Spills on top of the instrument must not get inside. A removable deck plate, 80 x 261 mm, covers the holes in the housing's top, and this part seals the 0.35 mm between the two. The deck comes off for cleaning, while the seal should stay on the housing.

Datum: the axis of the sample well, y to the rear. The deck runs from y = -82 to 179, and x = ±40.
- The well's collar, 14 mm across, rises through 16 mm holes in housing and deck. A foam gasket under the housing closes the ring round it.
- M3 deck screws pass at y = -72, 67 and 169, on the centre line, and end in blind nuts.
- The housing also has a 4 mm stud hole at (-28, 168), flush on top.
- At y = 104 the deck has an 8 mm hole in which the tip of a parked sample tube hangs, as low as 0.56 mm above the deck's underside. The housing is closed there.

It meets water, detergent and 70% ethanol. 250 a year.

A full sheet seals better here than a strip round the edge. It closes round every hole separately, so liquid that enters at one screw can't run on to the next hole.

The sheet is closed-cell foam, 0.5 mm thick. In the 0.35 mm gap it is squeezed by 30%, and liquid can't soak through it. It is laser-cut from self-adhesive stock, which needs no tool, and it sticks to the housing, so lifting the deck leaves it in place.

It has only the openings that something passes through: 16 mm for the collar and three of 3.4 mm for the deck screws. The stud hole stays covered. Under the parked tube there is no opening either, so a drip stays on the foam, where it can be wiped off. Even if the foam stands at its free 0.5 mm inside that hole, the longest tube clears it by 0.4 mm.

The outline is 0.5 mm inside the deck's edge, so a cloth doesn't catch it.

CAD program (OpenSCAD, mm):

```openscad
// Deck seal, drawn free. Sticks to the housing, and the deck squeezes it by 30%.
// z = 0 is the housing's top; y = 0 is the instrument's front, 124 mm ahead of the well's axis.

$fn = 96;

M3_CLEAR = 3.4;
DECK = [80, 261];
DECK_Y = 172.5;
WELL_HOLE = 16;
DECK_SEAL_T = 0.5;
DECK_SEAL_IN = 0.5;
DECK_SCREWS = [[0, 52], [0, 191], [0, 293]];
WELL_Y = 124;

module deck_outline(inset) {
    difference() {
        translate([0, DECK_Y])
            offset(r = 1)
                square([DECK[0] - 2 * inset - 2, DECK[1] - 2 * inset - 2], center = true);
        translate([0, WELL_Y])
            circle(d = WELL_HOLE);
        for (p = DECK_SCREWS)
            translate(p)
                circle(d = M3_CLEAR);
    }
}

linear_extrude(DECK_SEAL_T)
    deck_outline(DECK_SEAL_IN);
```
